We need the case of an electrolytic capacitor, 200,000 a year. Heights are from its underside.

It holds a wound roll 29.9 mm across with a 5 mm core hole. The roll's lower end lies at 2.3 mm; its paper edge may be crushed by 0.5 mm. Centre the roll, support it against 10 g and take its heat.

A cover enters from the top; ribs and a peg under it hold the roll's upper end down and centred. Its conical seat, 40° to the axis, runs from radius 15.4 at 73.8 mm to radius 16.8 at 75.4 mm. On the cover, at 77.5 mm, lies a rubber ring, 33.8 mm outside, 29.8 mm inside and 2.5 mm high, its top rounded to a radius of 1 mm. Hold it squeezed to 2.0 mm with 800 N. The cover inside it is 28 mm across.

Over a 0.2 mm jacket outside, a ring clamp closes on 35 to 36.5 mm. Inside: borate electrolyte and, in a fault, 10 bar.

The electrolyte settles the metal: 3003 aluminium, soft enough to extrude backward from a slug and hardened by ironing. That process allows a 2 mm floor under a 0.5 mm wall. At 10 bar the floor sees about 54 MPa and the wall 34 MPa; a 0.5 mm floor would yield and bulge.

The can is 35 mm outside with a 34 mm bore. A bead centred at 73.4 mm has 40° flanks to match the cover's seat. It leaves 31.4 mm, so the roll still passes.

After filling, the rim is curled inward to an outside radius of 1.5 mm. Its hollow crowns at 79.5 mm, which squeezes the ring to 2.0 mm, and its top is at 80 mm.

On the floor, two ring ribs 0.8 mm high press into the roll's paper edge and take its heat. A peg tapering from 5.2 to 4.9 mm is snug in the core. The extrusion punch forms all three. Bead and curl need a test at 10 bar.

The model, in OpenSCAD:

```openscad
// Can. Extruded cup: the bead stops the cover, the curl's hollow closes over the seal ring.

$fn = 128;
eps = 0.01;

CAN_D = 35;
CAN_L = 80;
CORNER_R = 1.2;
CURL_R = 1.5;  // the curl's inside radius is two walls
WALL = 0.5;
FLOOR = 2;
RIM_EDGE = 0.1;
BEAD_Z = 73.4;
BEAD_W = 4.2;
BEAD_ANGLE = 40;
BEAD_EDGE_R = 2;
BEAD_ROOT_R = 1.5;
FLOOR_RIB_RS = [6.5, 11.5];
FLOOR_RIB_W = 2.5;
FLOOR_RIB_H = 0.8;
PEG_D = 5.2;  // snug in the roll's paper core
PEG_L = 7;
PEG_TIP_D = 4.9;
PEG_TIP_R = 2;
CAN_R = CAN_D / 2;
SEAT_Z = FLOOR + FLOOR_RIB_H;
curl_z = CAN_L - CURL_R;

function unit(v) = v / norm(v);

// Points of an arc about c, from angle a through the angle sweep.
function arc(c, r, a, sweep) =
    let (n = max(2, ceil($fn * abs(sweep) / 360)))
    [for (i = [0:n]) c + r * [cos(a + sweep * i / n), sin(a + sweep * i / n)]];

// The corner b between a and c, rounded to radius r.
function rounded(a, b, c, r) =
    let (
        u = unit(a - b),
        v = unit(c - b),
        half = acos(u * v) / 2,
        centre = b + unit(u + v) * r / sin(half),
        start = b + u * r / tan(half) - centre,
        turn = cross(b - a, c - b) > 0 ? 1 : -1
    )
    arc(centre, r, atan2(start[1], start[0]), turn * (180 - 2 * half));

// Corners of the bead, from below, on a surface so far outside the can.
function bead(out) =
    let (r = CAN_R + out, half = BEAD_W / 2 - out * tan(BEAD_ANGLE / 2))
    [[r, BEAD_Z - half], [r - half * tan(BEAD_ANGLE), BEAD_Z], [r, BEAD_Z + half]];

// One surface of the can, from the axis at height z to the chamfer on the curl's tip.
function skin(out, z) =
    let (
        r = CAN_R + out,
        curl_r = CURL_R + out,
        p = concat([[0, z], [r, z]], bead(out), [[r, curl_z]]),
        radii = [CORNER_R + out, BEAD_EDGE_R + out, BEAD_ROOT_R - out, BEAD_EDGE_R + out]
    )
    concat(
        [p[0]],
        [for (i = [1:4]) each rounded(p[i - 1], p[i], p[i + 1], radii[i - 1])],
        arc([CAN_R - CURL_R, curl_z], curl_r, 0, 180 - RIM_EDGE / curl_r * 180 / PI)
    );

module wall_profile() {
    outside = skin(0, 0);
    inside = skin(-WALL, FLOOR);
    tip_r = CAN_R - 2 * CURL_R;
    polygon(concat(
        outside,
        [[tip_r + RIM_EDGE, curl_z], [tip_r + WALL - RIM_EDGE, curl_z]],
        [for (i = [len(inside) - 1:-1:0]) inside[i]]
    ));
}

// On the can's floor: ribs that carry the roll and take its heat, and a peg in its core.
module roll_seat_profile() {
    top = SEAT_Z + PEG_L;
    polygon(concat(
        [[0, FLOOR - eps], [PEG_D / 2, FLOOR - eps], [PEG_D / 2, SEAT_Z]],
        rounded([PEG_D / 2, SEAT_Z], [PEG_TIP_D / 2, top], [0, top], PEG_TIP_R),
        [[0, top]]
    ));
    for (r = FLOOR_RIB_RS)
        translate([r, FLOOR])
            polygon([
                [-FLOOR_RIB_W / 2, -eps],
                [FLOOR_RIB_W / 2, -eps],
                [FLOOR_RIB_W / 2, 0],
                [FLOOR_RIB_W / 2 - FLOOR_RIB_H, FLOOR_RIB_H],
                [-FLOOR_RIB_W / 2 + FLOOR_RIB_H, FLOOR_RIB_H],
                [-FLOOR_RIB_W / 2, 0]
            ]);
}

rotate_extrude()
    union() {
        wall_profile();
        roll_seat_profile();
    }
```
